A wearable drilling arm runs along the outside of the wearer's right upper arm. This piece couples the two, so that the limb guides the mechanism. Distances along the arm start at the shoulder axis.

- The mechanism offers a flat plate with M4 threads behind its face, at 136 and 178 mm.
- The limb, up to 95 mm across with its sleeve, is centred 57 mm inboard of that face, level with the threads.
- A strap, 25 × 1.5 mm, centred at 157 mm, closes round the limb and must hold this piece too.
- For the wearer's trunk, leave free all that lies beyond 195 mm at the limb's centre line, and beyond 175 mm at 60 mm farther inboard.
- The limb pushes with up to 40 N in any direction.
- No metal may touch the arm.

Five a year, worn indoors over work clothes.

At five a year a curved shell with a tunnel in it is a job for powder printing, so the cuff is PA12, printed standing on end.

It is a half shell of 50 mm inside radius and 2.4 mm wall behind the arm, turned 20° toward the plate. The open front lets the arm in, and the strap closes it. The shell is 150 mm long, which spreads 40 N well. At the elbow end its inboard side is cut back on a slant to clear the trunk.

A foot, 20 mm wide and 4.5 mm high, meets the plate. The strap passes through it in a tunnel 27 mm wide and 2.5 mm high, between the two screws, so it cannot slip off.

The M4 screws go in from the inside. Their counterbores run through the whole wall, and a 2.2 mm button head then lies 0.2 mm below the surface that the arm touches. That alone does not keep metal off the arm: powder printing can be 0.3 mm out, and a soft arm bulges into an 8.5 mm hole. So a felt patch, 20 mm across and 1 mm thick, is glued over each head once the screws are tight and before the cuff is worn; a 95 mm limb leaves 2.5 mm all round for it. Whoever takes a screw out peels its patch off and glues on a new one. The model below is the printed shell alone.

The part in CadQuery (millimetres):

```python
"""Arm cuff."""

from math import atan2, cos, degrees, dist, radians, sin
import cadquery as cq


def turned(x, y, angle, about=(0, 0)):
    """The point (x, y) turned by an angle and laid off from another point."""
    c, s = cos(radians(angle)), sin(radians(angle))
    return about[0] + x * c - y * s, about[1] + x * s + y * c


CLEAR = {2: 2.4, 3: 3.4, 4: 4.3, 5: 5.3, 6: 6.6, 8: 8.4}
CUFF_FOOT = 4.5
CUFF_FOOT_W = 20
CUFF_LEAN = 20
STRAP_W = 25
STRAP_T = 1.5
CUFFS = {
    "Arm": {"r": 50, "wall": 2.4, "x": (82, 232), "y": -22, "screws": [(136, -22), (178, -22)], "strap": 157, "side": -1, "spare": 45},
    "Forearm": {"r": 38, "wall": 2.4, "x": (6, 195), "y": 9, "screws": [(58, 0), (108, 0), (132, 0)], "strap": 172, "side": -1, "spare": 0},
    "Thigh": {"r": 75, "wall": 3.6, "x": (178, 236), "y": 0, "screws": [(186, 0), (228, 0)], "strap": 207, "side": 1, "spare": 0},
    "Shank": {"r": 55, "wall": 3.2, "x": (136, 194), "y": 0, "screws": [(144, 0), (186, 0)], "strap": 165, "side": 1, "spare": 0},
}
CUFF_TRIMS = {"Arm": [[(172, -60), (190, 0, 12), (240, 26), (240, -60)]], "Forearm": [[(0, 18), (30, 26, 8), (30, 50), (0, 50)], [(0, -6), (46, -46), (0, -46)]]}
CUFF_SLOTS, CUFF_SLOT_W = {"Forearm": [((132, 12), (138, 12)), ((149, 4), (155, 4)), ((190, 10), (190, 20))]}, 4


def outline(corners, reach):
    """A cutter across the cuff through corners (x, z) or (x, z, radius)."""
    body = cq.Workplane("XZ").polyline([corner[:2] for corner in corners]).close().extrude(reach, both=True)
    for x, z, radius in (corner for corner in corners if len(corner) == 3 and corner[2]):
        body = body.edges(cq.selectors.NearestToPointSelector((x, 0, z))).fillet(radius)
    return body


def slot(start, end, width, reach):
    """A round-ended slot cutter between two centres."""
    return (
        cq.Workplane("XZ")
        .center((start[0] + end[0]) / 2, (start[1] + end[1]) / 2)
        .slot2D(dist(start, end) + width, width, degrees(atan2(end[1] - start[1], end[0] - start[0])))
        .extrude(reach, both=True)
    )


limb = "Arm"

size = CUFFS[limb]
inside, outside, (start, end) = size["r"], size["r"] + size["wall"], size["x"]
foot_y = size["screws"][0][1] - size["y"]
lean = size["side"] * (CUFF_LEAN - 90)
section = cq.Workplane("YZ", origin=(start, 0, 0))

# half a tube, with its long edges rounded
shell = (
    section.moveTo(*turned(outside, 0, lean))
    .threePointArc(turned(0, outside, lean), turned(-outside, 0, lean))
    .lineTo(*turned(-inside, 0, lean))
    .threePointArc(turned(0, inside, lean), turned(inside, 0, lean))
    .close()
    .extrude(end - start)
    .edges("|X")
    .fillet(1.1)
)

# the foot along its top
foot = (
    cq.Workplane("YZ", origin=(start, 0, 0))
    .center(foot_y, outside + CUFF_FOOT - 16 / 2)
    .rect(CUFF_FOOT_W, 16)
    .extrude(end - start)
    .edges("|X")
    .fillet(2)
    .cut(cq.Workplane("YZ", origin=(start, 0, 0)).circle(inside).extrude(end - start))
)
shell = shell.union(foot)

# the strap's way under the foot
shell = shell.cut(
    cq.Workplane("YZ", origin=(size["strap"], 0, 0))
    .circle(outside + STRAP_T + 1)
    .circle(outside)
    .extrude(STRAP_W / 2 + 1, both=True)
)

for corners in CUFF_TRIMS.get(limb, []):
    shell = shell.cut(outline(corners, outside + 1))
for ends in CUFF_SLOTS.get(limb, []):
    shell = shell.cut(slot(*ends, CUFF_SLOT_W, outside + 1))

screws = [(x, foot_y) for x, _ in size["screws"]]
shell = shell.cut(cq.Workplane("XY").pushPoints(screws).circle(CLEAR[4] / 2).extrude(outside + CUFF_FOOT + 1))
shell = shell.cut(cq.Workplane("XY").pushPoints(screws).circle(8.5 / 2).extrude(outside))  # a felt patch, 20 x 1, is glued over each head after fitting

result = shell
```
